In a gate operator's second reduction, a 16-groove pulley drives this larger one through an H100 toothed belt, pitch 12.7 mm and 25.4 mm wide, at 3.75:1. It sits on a 25.4 mm shaft with a 6.35 mm square key, 25.4 mm long over its round ends and centred 16 mm in front of the belt's middle plane. Behind that plane a bearing ring begins at 16.7 mm; in front the shaft is free for 100 mm, and the cabinet walls are 156 mm from the axis. It carries 45 N m when driving and up to 67 N m when the gate's brake slips, in both directions, and must not creep along the shaft. The whole operator is lifted by hand, so mass counts. We need 1,500 a year.

The ratio asks for 16 x 3.75 = 60 grooves, which makes the pulley 241 mm across. As a solid iron disc it would weigh π x 12.06² x 2.89 cm³ x 7.2 g = 9.5 kg. Sand-cast grey iron allows a 12 mm rim, an 8 mm web and six 22 mm spokes, at about a third of that. The casting needs 3° of draft and rounded roots.

The face is 28.9 mm wide, 3.5 mm more than the belt, and ends 2.2 mm short of the bearing ring. The hub therefore grows forward only, by an 18 mm nose of 56 mm diameter.

The nose takes two M8 set screws, one on the key and one on the shaft at 90°, which stop creep. At 67 N m the key presses on the hub with 67 / 0.0127 = 5,280 N, about 114 MPa on the 3.2 x 14.5 mm that the set screw's hole leaves, which grey iron bears in compression.

Rim, nose and bore are turned, the grooves milled and the keyway broached.

The model, in FreeCAD:

```python
"""Output pulley."""

import math

import FreeCAD as App
import Part
from FreeCAD import Vector

OUTPUT_D = 25.4
UPPER_D = 19.05
MOTOR_D = 15.875
KEY = {OUTPUT_D: 6.35, UPPER_D: 4.76, MOTOR_D: 4.76}  # square keys, ANSI B17.1
KEY_PLAY = 0.05
KEY_ROOF = 0.13
BELT_H = dict(pitch=12.7, width=25.4, cord=0.69, tooth_w=6.12, tooth_h=2.29, back=2,  # ISO 5296 H100
              groove_w=4.19, groove_h=3.05, tip_r=1.6, groove_r=2.5)
OUTPUT_TEETH = 60
FACE_SPARE = 3.5
RIM, WEB, SPOKES, SPOKE_W, BOSS_D, NOSE_L, CAST_DRAFT = 12, 8, 6, 22, 62, 18, 3
HUB_D = 56

ORIGIN, X, Y, Z = Vector(0, 0, 0), Vector(1, 0, 0), Vector(0, 1, 0), Vector(0, 0, 1)


def key_floor(d):
    """From the axis; the key's sides stand half their height in the shaft, ANSI B17.1."""
    return (math.sqrt(d ** 2 - KEY[d] ** 2) - KEY[d]) / 2


def keyway_top(bore):
    return key_floor(bore) + KEY[bore] + KEY_ROOF


def keyed_bore(body, bore, screw, z):
    """Cuts a bore with its keyway toward +x, and the threads of two set screws, one over the key."""
    width = KEY[bore] + KEY_PLAY
    hole = Part.makeCylinder(bore / 2, 200, Vector(0, 0, -100))
    keyway = Part.makeBox(keyway_top(bore), width, 200, Vector(0, -width / 2, -100))
    screw_x = Part.makeCylinder(screw / 2, HUB_D, Vector(0, 0, z), X)
    screw_y = Part.makeCylinder(screw / 2, HUB_D, Vector(0, 0, z), Y)
    return body.cut(hole).cut(keyway).cut(screw_x).cut(screw_y)


def rounded_face(corners):
    """A polygon from pairs of a corner and its fillet radius, 0 for a sharp corner."""
    bends = []
    for i, (corner, radius) in enumerate(corners):
        if not radius:
            bends.append([corner])
            continue
        back = (corners[i - 1][0] - corner).normalize()
        ahead = (corners[(i + 1) % len(corners)][0] - corner).normalize()
        half = back.getAngle(ahead) / 2
        start = corner + back * (radius / math.tan(half))
        middle = corner + (back + ahead).normalize() * (radius / math.sin(half) - radius)
        end = corner + ahead * (radius / math.tan(half))
        bends.append([start, middle, end])

    edges = []
    for i, bend in enumerate(bends):
        edges.append(Part.makeLine(bends[i - 1][-1], bend[0]))
        if len(bend) == 3:
            edges.append(Part.Arc(*bend).toShape())
    return Part.Face(Part.Wire(edges))


def face(belt):
    """Half the width of a pulley's face."""
    return (belt["width"] + FACE_SPARE) / 2


def pitch_radius(belt, teeth):
    return belt["pitch"] * teeth / (2 * math.pi)


def groove_corners(belt, teeth):
    """A groove toward +x has flanks at 20 degrees; these are the corners of one, at the floor and at the rim."""
    r, half = pitch_radius(belt, teeth) - belt["cord"], belt["groove_w"] / 2
    mouth = half + belt["groove_h"] * math.tan(math.radians(20))
    return (r - belt["groove_h"], half), (math.sqrt(r ** 2 - mouth ** 2), mouth)


def grooves(belt, teeth):
    (floor, bottom), (rim, mouth) = groove_corners(belt, teeth)
    half = [(floor, bottom, belt["groove_r"]), (rim, mouth, belt["tip_r"]),
            (rim, mouth + belt["tip_r"], 0), (rim + 2, mouth + belt["tip_r"], 0)]
    points = [(x, -y, radius) for x, y, radius in half] + half[::-1]
    profile = rounded_face([(Vector(x, y, -belt["width"]), radius) for x, y, radius in points])
    groove = profile.extrude(Vector(0, 0, 2 * belt["width"]))
    return [groove.rotated(ORIGIN, Z, 360 * k / teeth) for k in range(teeth)]


def window_edges(r, grow, z):
    """The outline of the window between the first two spokes, in order, grown outward all round."""
    outer, inner, step, fillet = r - RIM - 7, BOSS_D / 2 + 8, 360 / SPOKES, 6
    a = math.degrees(math.asin((SPOKE_W / 2 + fillet) / (outer - fillet)))
    b = math.degrees(math.asin((SPOKE_W / 2 + fillet) / (inner + fillet)))

    def arc(distance, angle, radius, start, end):
        t = math.radians(angle)
        centre = Vector(distance * math.cos(t), distance * math.sin(t), z)
        return Part.makeCircle(radius, centre, Z, start, end)

    rim_arc = arc(0, 0, outer + grow, a, step - a)
    boss_arc = arc(0, 0, inner - grow, b, step - b)
    rim_1 = arc(outer - fillet, a, fillet + grow, -90, a)
    boss_1 = arc(inner + fillet, b, fillet + grow, 180 + b, 270)
    rim_2 = arc(outer - fillet, step - a, fillet + grow, step - a, step + 90)
    boss_2 = arc(inner + fillet, step - b, fillet + grow, step + 90, step + 180 - b)
    side_1 = Part.makeLine(boss_1.valueAt(boss_1.LastParameter), rim_1.valueAt(rim_1.FirstParameter))
    side_2 = Part.makeLine(rim_2.valueAt(rim_2.LastParameter), boss_2.valueAt(boss_2.FirstParameter))
    return [rim_1, rim_arc, rim_2, side_2, boss_2, boss_arc, boss_1, side_1]


def spoke_window(r):
    """A window through the web and 1 mm past it each way, narrowest at z = 0, with draft to both sides."""
    reach = WEB / 2 + 1
    grow = reach * math.tan(math.radians(CAST_DRAFT))
    low_edges = window_edges(r, grow, -reach)
    waist_edges = window_edges(r, 0, 0)
    high_edges = window_edges(r, grow, reach)

    faces = [Part.Face(Part.Wire(low_edges)), Part.Face(Part.Wire(high_edges))]
    for low, waist, high in zip(low_edges, waist_edges, high_edges):
        start = waist.valueAt(waist.FirstParameter)
        slants = Part.makePolygon([low.valueAt(low.FirstParameter), start, high.valueAt(high.FirstParameter)])
        if isinstance(waist.Curve, Part.Circle):
            sweep = math.degrees(waist.LastParameter - waist.FirstParameter)
            walls = slants.revolve(waist.Curve.Center, Z, sweep)
        else:
            walls = slants.extrude(waist.valueAt(waist.LastParameter) - start)
        faces.extend(walls.Faces)
    return Part.makeSolid(Part.makeShell(faces))


def pulley_blank(belt, teeth):
    """A spoked iron pulley, turned but without grooves and bore; the belt's middle is z = 0."""
    r, side, web = pitch_radius(belt, teeth) - belt["cord"], face(belt), WEB / 2
    draft = (side - web) * math.tan(math.radians(CAST_DRAFT))

    half = [(BOSS_D / 2, side, 0), (BOSS_D / 2 + draft, web, 4), (r - RIM - draft, web, 4),
            (r - RIM, side, 0), (r, side, 0)]
    points = [(0, -side, 0), *[(x, -z, radius) for x, z, radius in half], *half[::-1],
              (HUB_D / 2, side, 0), (HUB_D / 2, side + NOSE_L, 0), (0, side + NOSE_L, 0)]
    section = rounded_face([(Vector(x, 0, z), radius) for x, z, radius in points])
    blank = section.revolve(ORIGIN, Z, 360)

    window = spoke_window(r)
    return blank.cut([window.rotated(ORIGIN, Z, 360 * k / SPOKES) for k in range(SPOKES)])


def pulley_screw_z(belt):
    return face(belt) + NOSE_L / 2


belt = BELT_H
teeth = OUTPUT_TEETH
bore = OUTPUT_D

pulley = pulley_blank(belt, teeth).cut(grooves(belt, teeth))
result = keyed_bore(pulley, bore, 8, pulley_screw_z(belt)).removeSplitter()
Part.show(result)
```
